A cargo drone's engine stands on two cross beams between the side sills of a welded aluminium cage; the sills' inner faces are 740 mm apart, their tops are level with the beam's top, and all positions here are from the beam's middle. Rubber mounts with M10 bolts from below stand at 165 mm to each side and press down with 1,000 N each in a full-load landing at 1 m/s, while a tank rests on the top near each end with 650 N at 297 mm, and a small fuel collector hangs from one M5 screw under the middle. Forty beams are needed a year, for outdoor use.

The beam joins a welded aluminium cage and needs a flat top, so I saw 30 × 30 × 2 square tube of 6061 to 740 mm and weld its square ends to the sills.

Holes of 16.2 mm pass through both walls at ±165 mm. Each takes a welded sleeve, so the M10 bolt can't crush the tube. A 7 mm hole in the lower wall alone takes a blind rivet nut for the collector.

With hinged ends the landing gives 1,000 × 0.205 + 650 × 0.073 = 252 N·m. At a mount bolt's bore 1,385 mm³ of section modulus are left, so that is 182 MPa, more than the 115 MPa I allow beside a weld. With fully fixed ends the peak moves to the sills, at 97 MPa. The end welds must therefore take at least 93 N·m, and a strain gauge should confirm it. The tube is painted after welding.

The model, in FreeCAD:

```python
"""Engine beam. The origin is the centre of one end, with x along the beam and z up, so the beam's middle is at x = 370."""

import FreeCAD as App
import Part
from FreeCAD import Vector

Z = Vector(0, 0, 1)
WELD_GAP = 0.2
SILL_D = 40
BEAM_D, BEAM_WALL = 30, 2
SLEEVE_D = 16  # welded in and dressed flush where a bolt crosses an aluminium tube
CAGE_Y = 390
MOUNT_Y = 165
NUTSERT_D = 7

BEAM_HALF = CAGE_Y - SILL_D / 2


def square_bar(size, length):
    """A square bar along x, centred on the x axis."""
    return Part.makeBox(length, size, size, Vector(0, -size / 2, -size / 2))


def drill(x, axis, d, depth):
    """A hole that goes down from a place outside the beam, against the axis."""
    return Part.makeCylinder(d / 2, depth, Vector(x, 0, 0) + axis * BEAM_D, axis * -1)


length = 2 * BEAM_HALF
beam = square_bar(BEAM_D, length).cut(square_bar(BEAM_D - 2 * BEAM_WALL, length))

# Holes are (distance along, axis, diameter, through both walls).
holes = [(BEAM_HALF + j * MOUNT_Y, Z, SLEEVE_D + WELD_GAP, True) for j in (-1, 1)] + [(BEAM_HALF, Z * -1, NUTSERT_D, False)]
for x, axis, d, through in holes:
    beam = beam.cut(drill(x, axis, d, BEAM_D * (1 + through)))

result = beam
Part.show(result)
```
